A pair of cameras hangs under a helicopter's nose and pans about a vertical axis. This part carries them. Datum: the pan axis at the bracket's underside; x aft, z up.

- The bracket is two flat aluminium feet, 1.5 mm thick, covering |y| = 14.5 to 24.5, with 3.1 mm holes at x = −8 and 36, y = ±19.
- A ball bearing of 15 x 24 x 5 sits on the pan axis, its top at z = 0. The cameras hang from its inner ring.
- A collar of 17.6 mm below the bearing turns with the cameras.
- The pan servo stands above on four posts with M3 studs 4.5 mm long, at x = −14.65 and 34.85, y = ±5.
- Load: 6.5 N of weight, about 60 N in a hard landing, and 1 N m from a stalled servo.
- Two a year, for outdoor use.

The bearing has to hang, not just be centred. I bore its seat 5 mm deep from the top and leave a 1 mm lip with a 21 mm opening below. The lip catches only the outer ring and leaves 1.7 mm round the turning collar. At 60 N its 106 mm² carry 0.6 MPa.

Seat and lip make the plate 6 mm thick, which also gives the posts' 4.5 mm studs full thread. Eight M3 holes are tapped straight into the aluminium, so no nuts are needed near the bearing. The nearest post hole leaves 2 mm of wall to the seat.

The outline is a plain rectangle of 70 x 49 mm with 2 mm corners, as wide as the bracket. Milling it from 6061 plate lets seat and holes share one set-up, which keeps the servo in line with the bearing.

CAD program (build123d, mm):

```python
"""Pan plate. The origin is on the pan axis at the plate's underside; the brief's datum, the bracket's underside, lies at z = 6 here."""

import math
from build123d import *

SEAT = 0.01
PYLON_X = -285
PYLON_Y = 24.5
PYLON_RIVET_Y = 19
PAN_SCREWS_X = (-266, -222)
PAN_X = -258
PAN_PLATE_T = 6
SERVO_MID = -10.1
SERVO_HOLES = [(SERVO_MID + x, y) for x in (-24.75, 24.75) for y in (-5, 5)]
CUT = Mode.SUBTRACT
X, Y, Z = Vector(1, 0, 0), Vector(0, 1, 0), Vector(0, 0, 1)
SIDES = (-1, 1)


def across(axis, level):
    """The sketch plane square to an axis; its coordinates are the other two, in the order x, y, z."""
    return {"X": Plane.YZ.offset(level), "Y": Plane.XZ.offset(-level), "Z": Plane.XY.offset(level)}[axis]


def outline(corners, r=0):
    """A face through corners (u, v) or (u, v, radius)."""
    points, ends = [Vector(*c[:2]) for c in corners], []
    for k, c in enumerate(corners):
        here, a, b = points[k], points[k - 1] - points[k], points[(k + 1) % len(points)] - points[k]
        half = math.radians(a.get_angle(b)) / 2
        back = min((c[2] if len(c) > 2 else r) / math.tan(half), 0.49 * a.length, 0.49 * b.length)
        a, b = a.normalized(), b.normalized()
        ends.append((here + a * back, here + (a + b).normalized() * back * (1 - math.sin(half)) / math.cos(half), here + b * back) if back > 1e-4 else (here,))
    edges = []
    for k, arc in enumerate(ends):
        if len(arc) == 3:
            edges.append(Edge.make_three_point_arc(*arc))
        edges.append(Edge.make_line(arc[-1], ends[(k + 1) % len(ends)][0]))
    return Face(Wire(edges))


def window(u, v, w, h, r=0):
    return outline([(u - w / 2, v - h / 2), (u + w / 2, v - h / 2), (u + w / 2, v + h / 2), (u - w / 2, v + h / 2)], r)


def pad(axis, sketch, start, end, mode=Mode.ADD):
    """Extrudes a sketch, or several, along an axis from start to end."""
    faces = [across(axis, min(start, end)) * f for f in (sketch if isinstance(sketch, list) else [sketch])]
    extrude(faces, abs(end - start), dir={"X": X, "Y": Y, "Z": Z}[axis], mode=mode)


def boss(axis, centres, d, start, end, mode=Mode.ADD):
    pad(axis, [Face(Wire.make_circle(d / 2, Plane((*c, 0)))) for c in (centres if isinstance(centres, list) else [centres])], start, end, mode)


def hole(axis, centres, d, start, end):
    boss(axis, centres, d, start, end, CUT)


def block(x, y, z, r=0, mode=Mode.ADD):
    pad("Z", window(sum(x) / 2, sum(y) / 2, abs(x[1] - x[0]), abs(y[1] - y[0]), r), *z, mode)


with BuildPart() as plate:
    block((PYLON_X - PAN_X, 43), (-PYLON_Y, PYLON_Y), (0, PAN_PLATE_T), 2)
    hole("Z", (0, 0), 24 - SEAT, PAN_PLATE_T - 5, PAN_PLATE_T)
    hole("Z", (0, 0), 21, 0, PAN_PLATE_T)
    hole("Z", [(x - PAN_X, s * PYLON_RIVET_Y) for x in PAN_SCREWS_X for s in SIDES], 3, 0, PAN_PLATE_T)
    hole("Z", [(-x, y) for x, y in SERVO_HOLES], 3, 0, PAN_PLATE_T)

result = plate.part
```
